Electronics trays stand in two stacks of five on a satellite's walls: ten a year. Each holds one board and one power converter, or a power unit of the same size, and leads their heat down to the wall, as there is no air.

Measure from the tray's middle and underside. Trays repeat every 50.8 mm. Four M6 studs run through the stack at x ±158, y ±128. The board is 160 x 100 mm, centred at (0, -30), with M3 holes at ±75 and ±45 and leads that need 5 mm below it. The converter, 200 x 60 x 26 mm, sits at (0, 85) with M3 screws at ±92 and ±22.

Two connectors look out at y = 140, centred 44.3 mm up: at x = -25, body 41.3 x 10.7, screws ±23.5; at x = -95, body 57.8 x 10.7, screws ±31.75. The lowest tray carries 16 kg above it at 15 g. Room: 360 x 300 mm.

With no air, the tray itself is the heat path, so I pocket it from one plate of 6061-T6: floor and walls are continuous metal, 6 mm thick. The converter screws flat to the floor, and its heat runs through the walls into the next tray and on to the satellite's wall.

The outline is 340 x 280 mm, which puts each stud 12 mm from both edges. Solid corners, 30 mm square, stay round the studs. They take the clamping force from tray to tray, and with it the 2.4 kN that 16 kg pull at 15 g.

Four 7 mm bosses lift the board to 12 mm, which leaves 6 mm over the floor for its leads.

The connector openings are notches, open at the top edge. The wired connectors drop in from above, and the next tray closes the gap. Pocket corners have an 8 mm radius for the cutter. The tray is black anodised, with its contact faces masked.

CAD program (CadQuery, mm):

```python
"""Tray."""

import cadquery as cq

TRAY = (340, 280, 50.8)
TRAY_WALL = 6
TRAY_FLOOR = 6
TRAY_BOLT = (158, 128)
CARD_BOSS = 12
CARD_Y = -30
CARD_HOLES = (75, 45)
DSUB_BODY = (41.3, 10.7, 6)
DSUB_HOLE = 23.5
SHELL_C, TRAY_SOCKET_X = 16.5, (-25, -95)  # shell size C, of 37 ways or of 8 heavy ones, is so much longer
PITCH = {3: 0.5, 4: 0.7, 5: 0.8, 6: 1, 8: 1.25, 10: 1.5, 12: 1.75, 20: 1.5, 23: 1}  # the last two are fine threads, which the tray doesn't use
CLEARANCE = {3: 3.4, 4: 4.5, 5: 5.5, 6: 6.6, 8: 9}


def corners(x, y):
    return [(-x, -y), (x, -y), (-x, y), (x, y)]


def moved(spots, by):
    return [(x + by[0], y + by[1]) for x, y in spots]


def at_height(z):
    return cq.Workplane("XY", origin=(0, 0, z))


def drilled(body, spots, z, d, depth):
    return body.copyWorkplane(at_height(z)).pushPoints(spots).hole(d, depth)


def tapped(body, spots, z, m, depth):
    """A thread, with its core drilled three pitches deeper."""
    body = drilled(body, spots, z, m, depth)
    return drilled(body, spots, z, round(m - PITCH[m], 1), depth + 3 * PITCH[m])


def dsub_holes(longer=0):
    return [(s * (DSUB_HOLE + longer / 2), 0) for s in (-1, 1)]


CARD_BOLTS = moved(corners(*CARD_HOLES), (0, CARD_Y))
CONVERTER_AT = (0, 85)
CONVERTER_BOLTS = corners(92, 22)
SOCKET_CUT = (DSUB_BODY[0] + 0.6, DSUB_BODY[1] + 0.6)


def make_tray():
    w, h, tall = TRAY
    tray = cq.Workplane("XY").rect(w, h).extrude(tall).edges("|Z").fillet(8)
    room = (
        at_height(TRAY_FLOOR)
        .rect(w - 2 * TRAY_WALL, h - 2 * TRAY_WALL)
        .extrude(tall)
        .cut(at_height(TRAY_FLOOR).pushPoints(corners(w / 2, h / 2)).rect(60, 60).extrude(tall))
        .edges("|Z")
        .fillet(8)
    )
    tray = tray.cut(room)
    tray = tray.union(at_height(TRAY_FLOOR).pushPoints(CARD_BOLTS).circle(7 / 2).extrude(CARD_BOSS - TRAY_FLOOR))
    tray = tapped(tray, CARD_BOLTS, CARD_BOSS, 3, 8)
    tray = drilled(tray, corners(*TRAY_BOLT), tall, CLEARANCE[6], tall)
    tray = drilled(tray, moved(CONVERTER_BOLTS, CONVERTER_AT), TRAY_FLOOR, 3, TRAY_FLOOR)
    for x, longer in zip(TRAY_SOCKET_X, (0, SHELL_C)):
        socket = cq.Workplane("XZ", origin=(x, h / 2, tall - 6.5))
        opening = (
            socket.center(0, SOCKET_CUT[1] / 4)
            .rect(SOCKET_CUT[0] + longer, 1.5 * SOCKET_CUT[1])
            .extrude(2 * TRAY_WALL)
        )
        screws = (
            cq.Workplane("XZ", origin=(x, h / 2, tall - 6.5))
            .pushPoints(dsub_holes(longer))
            .circle(3 / 2)
            .extrude(TRAY_WALL)
        )
        tray = tray.cut(opening).cut(screws)
    return tray


result = make_tray()
```
